The thickness probe of an underwater vehicle stands well ahead of its frame. This part carries the probe's holder. All distances are from its front end.

- Two plastic clamps, 45 mm bore and 20 mm thick, hold it at 80 and 232 mm behind the front.
- The holder has a round spigot, 39.42 mm across and 45 mm long, that enters from the front; a 48 mm shoulder rests on the front face. It must be gripped firmly, yet come out for service.
- Two steel band clamps are available, at 8 and 38 mm.
- At the probe, 245 mm ahead: 245 N upward, and 300 N straight back.
- Sea water, with steel bands touching it, so it needs corrosion protection of its own: a pencil anode with M3 stud.

One per vehicle, 20 a year.

The clamps set the outside at 45 mm. Aluminium tube with a 3 mm wall is light so far forward and strong enough: at the front clamp's edge, 245 N x 315 mm / 3,899 mm³ = 20 MPa.

The tube is 260 mm long, ending 18 mm behind the rear clamp, and open so that it floods. On the lathe its ends are faced, and the front is bored from 39 to 39.5 mm, 47 mm deep, for the holder's spigot.

Two slits, 4 mm wide and 48 long, let the bands draw the front shut on the spigot, so there is no thread to seize. They lie left and right, which leaves the top and bottom of the tube whole, but parts it where an upward load shears it most, so that its halves bend singly. At the slits' ends, with no help from friction on the spigot, this makes 245 N x 293 mm / (2 x 486 mm³) = 74 MPa. That is the tube's highest stress, and under a third of the 240 MPa at which 6061-T6 yields. The 300 N push goes from the shoulder straight into the end face.

The surface is anodised, and an M3 hole near the rear end, clear of the clamp, takes the anode that guards the tube under its steel bands. This hole is tapped after anodising, as the oxide would insulate the anode from the tube.

The part in FreeCAD (millimetres):

```python
"""Arm tube. Free flooding; its front end, at z = 330, is bored for the holder's housing. z runs ahead, and y up."""

import FreeCAD as App
import Part
from FreeCAD import Vector

ARM_D = 45
ARM_WALL = 3
ARM_BORE = 39.5
ARM_ZS = (70, 330)
ARM_SLIT_L = 48
ARM_SLIT_W = 4
ARM_ANODE_Z = 79  # an anode of its own guards the tube under its steel bands
HOUSING_ZS = (285, 408)


def half_section(*corners):
    """The section of a turned piece, from corners (diameter, z)."""
    points = [Vector(d / 2, 0, z) for d, z in corners]
    return Part.Face(Part.makePolygon(points + points[:1]))


(a, b), raw, seat = ARM_ZS, ARM_D - 2 * ARM_WALL, HOUSING_ZS[0] - 2
tube = half_section(
    (raw, a + 0.8), (raw + 1.6, a),
    (ARM_D - 1.6, a), (ARM_D, a + 0.8),
    (ARM_D, b - 0.4), (ARM_D - 0.8, b),
    (ARM_BORE + 0.8, b), (ARM_BORE, b - 0.4),
    (ARM_BORE, seat), (raw, seat - 1),
).revolve(Vector(0, 0, 0), Vector(0, 0, 1), 360)

# slits, drawn shut by two bands
r = ARM_SLIT_W / 2
low, high = b - ARM_SLIT_L, b + ARM_SLIT_L
p1 = Vector(-ARM_D, -r, low + r)
p2 = Vector(-ARM_D, r, low + r)
p3 = Vector(-ARM_D, r, high)
p4 = Vector(-ARM_D, -r, high)
slit = Part.Wire([
    Part.Arc(p1, Vector(-ARM_D, 0, low), p2).toShape(),
    Part.LineSegment(p2, p3).toShape(),
    Part.LineSegment(p3, p4).toShape(),
    Part.LineSegment(p4, p1).toShape(),
])
tube = tube.cut(Part.Face(slit).extrude(Vector(2 * ARM_D, 0, 0)))

anode_hole = Part.makeCylinder(3 / 2, 2 * ARM_WALL, Vector(0, ARM_D / 2, ARM_ANODE_Z), Vector(0, -1, 0))  # M3

result = tube.cut(anode_hole)
Part.show(result)
```
